The bath vessel of a laboratory circulator: at least 12 L of water, glycol or silicone oil, -30 to 200 °C, wiped out often. 2,000 a year.

Datum: middle of the top rim face, x forward, z up, mm.
- It hangs under a steel deck on M3 studs at (±157, 0 and ±85) and (0 and ±85, ±142). A sponge seal 6 wide runs on a 300 × 270 rectangle with 55 corner radius.
- A cooling coil and pump fill x -138 to -2, y ±87, down to z -188.
- Racks come through an opening x 6 to 121, y ±108, corner radius 25, and need flat floor below it.
- Through the floor, welded: 9.5 tubes at (-70, 82) and (-7, 60), and a 12 drain stub at (-112, 48).

The deck may stay 120 K cooler than the rim. Full weight is about 165 N.

Frequent wiping and hot oil speak against seams, so I draw the tank in one piece from 1 mm stainless 304. At 2,000 a year the tools replace about 0.9 m of leak-tight weld on every tank.

The inside is 280 × 250 × 200 mm and holds 13.6 L. The length leaves about 2 mm behind the coil, and the depth 12 mm below the pump's lowest point.

Corner radii of 45 mm let the metal flow. The depth is still over four times that radius, so the tank is drawn, annealed and redrawn, then trimmed and pierced. The floor radius is 15 mm, so the flat floor reaches past the rack opening on every side.

A 22 mm flange carries the seal and, outside it, the twelve studs at about 14 N each. The stud holes are 4 mm. The farthest one, 179 mm out, moves 0.37 mm at 120 K, and there is 0.5 mm round each stud. The tube holes have 0.1 mm of play for welding.

CAD program (CadQuery, mm):

```python
"""Tank."""

import cadquery as cq

BOTH = (-1, 1)
TANK_L, TANK_W, TANK_H, TANK_T, TANK_X = 280, 250, 200, 1, -38
TANK_R = 45
TANK_FLOOR_R = 15
TANK_LIP_R = 5
TANK_RIM = 22
STUD_RIM = 17
STUD_PITCH = 85
RIM_HOLE = 4
TUBE = (9.5, 0.7, 19)
BRAZE_GAP = 0.1
COIL_Y = 82
COIL_IN, COIL_OUT, DRAIN = (-108, COIL_Y), (-45, 60), (-150, 48)
STUB_D = 12
TANK_STUDS = [(x, y) for s in BOTH for k in (-1, 0, 1) for x, y in (
    (s * (TANK_L / 2 + STUD_RIM), k * STUD_PITCH), (k * STUD_PITCH, s * (TANK_W / 2 + STUD_RIM)))]


def tank_plan(grow):
    return (
        cq.Sketch()
        .rect(TANK_L + 2 * grow, TANK_W + 2 * grow)
        .vertices()
        .fillet(TANK_R + grow)
    )


def tub(grow):
    """The tank's hollow, grown all round."""
    return (
        cq.Workplane("XY")
        .placeSketch(tank_plan(grow))
        .extrude(-TANK_H - grow)
        .faces("<Z")
        .edges()
        .fillet(TANK_FLOOR_R + grow)
    )


def tank_form(grow, rim=TANK_RIM):
    """All that lies above the tank's inner (0) or outer (TANK_T) skin."""
    above = (
        cq.Workplane("XY", origin=(0, 0, -grow))
        .placeSketch(tank_plan(rim))
        .extrude(20 + grow)
    )
    x, y = TANK_L / 2 + grow + 1, TANK_W / 2 + grow + 1
    lip = cq.selectors.BoxSelector(
        (-x, -y, -grow - 0.5), (x, y, -grow + 0.5), boundingbox=True
    )
    return tub(grow).union(above).edges(lip).fillet(TANK_LIP_R + TANK_T - grow)


def in_tank(*spots):
    return [(x - TANK_X, y) for x, y in spots]


result = (
    tank_form(TANK_T)
    .cut(tank_form(0))
    .copyWorkplane(cq.Workplane("XY"))
    .pushPoints(in_tank(COIL_IN, COIL_OUT))
    .circle((TUBE[0] + BRAZE_GAP) / 2)
    .cutThruAll()
    .pushPoints(in_tank(DRAIN))
    .circle((STUB_D + BRAZE_GAP) / 2)
    .cutThruAll()
    .pushPoints(TANK_STUDS)
    .circle(RIM_HOLE / 2)
    .cutThruAll()
)
```
